Five air tubes from a therapy glove end in a hand-held plug, made in two halves. This is the half that latches. X runs forward from the rear face, and Z = 0 is the joint.

- The cover's outline at the joint is 60 mm long, 38 mm wide up to X 12, then widens to 55 mm at X 42.
- Its 2 x 10 thread-forming screws are at X 7, Y ±14.6 and X 51, Y ±23.2, with heads seated 4.5 mm above the joint. Around each is a locating recess 4.2 mm wide and 1.7 mm deep. The cover has the other half of each opening for nipple, tube and sleeve.
- Five 6 mm nipples leave the front at 8 mm pitch, centred on Y 0, with their axes in the joint. Their 7.6 mm collars are 2.2 mm apart and straddle the front wall. Each needs some float. Inside, 6 mm tubes sit on barbs from X 48.5 to 56.5.
- A soft cloth sleeve, 20 mm outside and 17 mm inside, enters at the rear, with its axis in the joint at Y 0. The five tubes in it make a bundle 16.6 mm across, or 16.2 mm when pressed together.
- The socket's two catches hook 16.5 mm behind the front face, within 7 mm below the joint. The plug must not latch upside down.
- Air pushes it out with 19 N. A tug must not pull the tubes off.
- 5,000 a year.

Two lugs do the latching. They stand 1.5 mm out from the sides with square backs at X 43.5, so each takes about 10 N, and their fronts slope at 15 degrees to push the catches aside. They lie wholly below the joint, so an inverted plug finds nothing to latch.

The front wall is 1.8 mm thick between collars 2.2 mm apart, and its holes are 6.3 mm for 6 mm nipples. That float lets five of them line up with the socket.

A tug on the lead meets two grips. A comb at X 50.3 pinches each tube on its barb in a 5.8 mm notch, and an 18.6 mm seat in the rear wall grips the sleeve.

I mould it in ABS, 12.4 mm deep, with 1 degree of draft. Rings 1.5 mm high round the four screws enter the cover's recesses and line up the halves. They also lengthen the thread, so each screw bites 7 mm.

CAD program (CadQuery, mm):

```python
"""Plug shell."""

import cadquery as cq

DRAFT = 1
TUBE_SEAT_D = 5.8  # squeezes a tube's wall by a fifth behind the crest of its barb, and so takes a pull on the lead
PILOT_D = 1.6
PLUG_L, PLUG_W, PLUG_NECK_W, PLUG_H, PLUG_WALL, PLUG_EDGE_R = 60, 55, 38, 12.4, 1.8, 4
PLUG_NECK_L = 12
PLUG_FRONT_L = 18
PLUG_CORNER_R = 6
HOSE_SEAT_D = 18.6
PORT_PITCH, PORT_HOLE_D, COMB_X, COMB_T = 8, 6.3, 50.3, 1.2
PLUG_SCREWS, BOSS_D, PILOT_RING_D, PILOT_RING_H = ((7, 14.6), (51, 23.2)), 6.4, 4, 1.5
LUG_X, LUG_L, LUG_LAND, LUG_T, LUG_H = 43.5, 7.5, 2, 1.5, 7
PORT_Y = [(k - 2) * PORT_PITCH for k in range(5)]
PLUG_SCREW_AT = [(x, side * y) for x, y in PLUG_SCREWS for side in (-1, 1)]


def plug_form(wall=0.0):
    """The outside of the half below the parting, or with wall the room in it."""
    half = [(0, PLUG_NECK_W / 2), (PLUG_NECK_L, PLUG_NECK_W / 2), (PLUG_L - PLUG_FRONT_L, PLUG_W / 2), (PLUG_L, PLUG_W / 2)]
    points = [cq.Vector(x, -y, 0) for x, y in half] + [cq.Vector(x, y, 0) for x, y in half[::-1]]
    plan = cq.Wire.makePolygon(points, close=True)
    plan = plan.fillet2D(PLUG_CORNER_R, [v for v in plan.Vertices() if v.Center().x < PLUG_L - 1])
    plan = plan.fillet2D(PLUG_EDGE_R + 0.5, [v for v in plan.Vertices() if v.Center().x > PLUG_L - 0.01])
    if wall:
        plan = plan.offset2D(-wall)[0]
    return (
        cq.Workplane("XY")
        .add(plan)
        .toPending()
        .extrude(-(PLUG_H - wall), taper=DRAFT)
        .faces("<Z")
        .edges()
        .fillet(PLUG_EDGE_R - wall)
    )


def plug_room():
    """The room in a half, less its four bosses and the comb between the front two."""
    bosses = cq.Workplane("XY").pushPoints(PLUG_SCREW_AT).circle(BOSS_D / 2).extrude(-PLUG_H, taper=-DRAFT)
    comb = (
        cq.Workplane("XY")
        .center(COMB_X, 0)
        .rect(COMB_T, 2 * PLUG_SCREWS[1][1])
        .extrude(-PLUG_H, taper=-DRAFT / 2)
    )
    return plug_form(PLUG_WALL).cut(bosses).cut(comb)


def plug_openings():
    """The seat that squeezes the sleeve's wall by a fifth where a tube backs it, the holes in which the five nipples float, and the comb's notches that grip the tubes."""
    openings = cq.Workplane("YZ").workplane(offset=-PLUG_WALL).circle(HOSE_SEAT_D / 2).extrude(3 * PLUG_WALL)
    for diameter, x in [(PORT_HOLE_D, PLUG_L - PLUG_WALL / 2), (TUBE_SEAT_D, COMB_X)]:
        ports = (
            cq.Workplane("YZ")
            .workplane(offset=x - PLUG_WALL)
            .pushPoints([(y, 0) for y in PORT_Y])
            .circle(diameter / 2)
            .extrude(2 * PLUG_WALL)
        )
        openings = openings.union(ports)
    return openings


def plug_shell_outside():
    """With two lugs that lead in at 15 degrees and have square backs for the catch of the pump unit's socket. They stand to one side of the row, which keys the plug."""
    y = PLUG_W / 2
    lug = [(LUG_X, y - 1), (LUG_X + LUG_L, y - 1), (LUG_X + LUG_L, y), (LUG_X + LUG_LAND, y + LUG_T), (LUG_X, y + LUG_T)]
    lugs = cq.Workplane("XY").polyline(lug).close().extrude(-LUG_H, taper=DRAFT).mirror("XZ", union=True)
    return plug_form().union(lugs)


ring = cq.Solid.makeCone(PILOT_RING_D / 2, PILOT_RING_D / 2 - 0.1, PILOT_RING_H)
rings = cq.Workplane("XY").pushPoints(PLUG_SCREW_AT).eachpoint(lambda loc: ring.moved(loc))
pilots = (
    cq.Workplane("XY")
    .workplane(offset=PILOT_RING_H)
    .pushPoints(PLUG_SCREW_AT)
    .circle(PILOT_D / 2 + 0.05)
    .extrude(PLUG_WALL - PLUG_H, taper=DRAFT * 0.6)
)

result = plug_shell_outside().cut(plug_room()).cut(plug_openings()).union(rings).cut(pilots)
```
